A 0.7 g radio receiver has to sit on top of a processor chip inside a small quadcopter, and something must hold it there. The chip's top is 7 x 7 mm and lies 1.6 mm above the circuit board, with its legs around it. The receiver is a flat module, 10 x 13 mm and 1.7 mm thick with its parts. Wires cross 5.1 mm above the board, and the receiver must stay under them.

There is no room for screws. The joint has to survive falls of 0.7 m, for which you can take 500 g. It is made once, by hand, at the bench. Quantity: 20,000 a year.

At 500 g the receiver pulls with 0.0007 kg x 4,905 m/s² = 3.4 N. Over the chip's 49 mm² that is 0.07 MPa, a light load for adhesive foam tape, so the pad is the fastener as well.

I blank it on a steel-rule die. It covers the chip's 7 x 7 mm top and no more, so no adhesive hangs over the legs. Corners are rounded to 0.5 mm.

The height left is 5.1 - 1.6 - 1.7 = 1.8 mm. A 1 mm pad leaves 0.8 mm under the wires and keeps the module's underside clear of the chip's legs.

The part in build123d (millimetres):

```python
"""Receiver pad."""

from build123d import *

CHIP_W = 7
TAPE_T, TAPE_R = 1, 0.5

with BuildPart() as foam:
    with BuildSketch():
        RectangleRounded(CHIP_W, CHIP_W, TAPE_R)
    extrude(amount=TAPE_T)

result = foam.part
```
